- This part places a flat motor coil on a steel floor and holds it there while its adhesive cures.
- Datum: coil centre, on top of the 0.1 mm film that covers the floor.
- Coil: window 16 mm across by 20 mm along, corners of 2 mm radius; its top is at z 2.25. It is glued into place, and that bond carries the thrust of up to 6 N.
- Floor: 2.4 mm thick under the film, with two open holes of 2.1 mm at y ±5 on the centre line. The film's holes there are 3 mm.
- Magnets sweep past at z 2.75. Nothing may stand above the coil or below the floor's underside.
- The coil may run hot, and sits in a 24 V circuit.
- 3,000 a year.

Since the bond takes the thrust, this piece only has to locate. I mould it in glass-filled, flame-retardant PBT, which insulates and keeps its shape beside a warm coil.

The outline is 15.7 x 19.7 mm, 0.15 mm smaller than the window on each side, which is room for the adhesive. It is 2.1 mm high, so it ends 0.15 mm below the coil's top and leaves the magnets' gap alone. A solid block would sink as it cools, so it is a shallow cup with floor and walls about 1 mm thick and 1° of draft.

Two 1.9 mm pegs enter the floor's holes with 0.1 mm of play on each side, and being two they also stop the coil from turning. They are 1.5 mm long and end 1 mm above the underside. That leaves room for a gate mark on one tip, where it touches nothing. Their ends are chamfered to find the holes.

The model, in FreeCAD:

```python
"""Coil former. A shallow cup in the coil's window. Its pegs locate the coil, whose thrust goes through the bonded film into the steel floor."""

import math

import FreeCAD as App
import Part
from FreeCAD import Vector

STROKE = 20
ORIGIN_Y = 20.5  # with STROKE and POLES_Y it gives COIL_Y, the coil's place in the whole motor, which cancels out where the pegs are placed
DRAFT = 1  # degrees, on the mouldings
POLES_Y = 35.5
COIL_L = 34
COIL_W = 30
COIL_SIDE = 7
COIL_CORE_R = 2
COIL_Y = ORIGIN_Y - STROKE / 2 + POLES_Y
FORMER_H, FORMER_WALL, FORMER_BOND = 2.1, 1, 0.15  # the bond is the adhesive between former and coil
FORMER_PEG_D = 1.9
FORMER_PEG_PITCH = 10
PEG_L, PEG_CHAMFER = 1.5, 0.3
SIDES = (-1, 1)
FORMER_PEGS = [(0, COIL_Y + s * FORMER_PEG_PITCH / 2) for s in SIDES]


def rounded_rectangle(width, length, radius, z):
    """A centred wire with rounded corners, at height z."""
    x, y = width / 2 - radius, length / 2 - radius
    arcs = []
    for i, (cx, cy) in enumerate([(x, y), (-x, y), (-x, -y), (x, -y)]):
        circle = Part.Circle(Vector(cx, cy, z), Vector(0, 0, 1), radius)
        arcs.append(Part.Arc(circle, i * math.pi / 2, (i + 1) * math.pi / 2).toShape())
    edges = []
    for i, arc in enumerate(arcs):
        start = arc.Vertexes[-1].Point
        end = arcs[(i + 1) % 4].Vertexes[0].Point
        edges += [arc, Part.LineSegment(start, end).toShape()]
    return Part.Wire(edges)


def drafted_block(width, length, radius, z, height):
    """A rounded block from z to z + height that narrows by DRAFT away from z."""
    inset = abs(height) * math.tan(math.radians(DRAFT))
    near = rounded_rectangle(width, length, radius, z)
    far = rounded_rectangle(width - 2 * inset, length - 2 * inset, radius - inset, z + height)
    return Part.makeLoft([near, far], True, True)


def edges_at(shape, z):
    """The edges centred at height z."""
    return [e for e in shape.Edges if abs(e.CenterOfMass.z - z) < 1e-4]


w, l = COIL_W - 2 * (COIL_SIDE + FORMER_BOND), COIL_L - 2 * (COIL_SIDE + FORMER_BOND)
former = drafted_block(w, l, COIL_CORE_R - FORMER_BOND, 0, FORMER_H)
former = former.makeChamfer(PEG_CHAMFER, edges_at(former, FORMER_H))

pocket = drafted_block(
    w - 2 * FORMER_WALL, l - 2 * FORMER_WALL, COIL_CORE_R - FORMER_WALL, FORMER_H, FORMER_WALL - FORMER_H
)
former = former.cut(pocket)
former = former.makeFillet(FORMER_WALL / 2, edges_at(former, FORMER_WALL))

pegs = [Part.makeCylinder(FORMER_PEG_D / 2, PEG_L, Vector(x, y - COIL_Y, -PEG_L)) for x, y in FORMER_PEGS]
former = former.multiFuse(pegs).removeSplitter()
former = former.makeChamfer(PEG_CHAMFER, edges_at(former, -PEG_L))

result = former
Part.show(result)
```
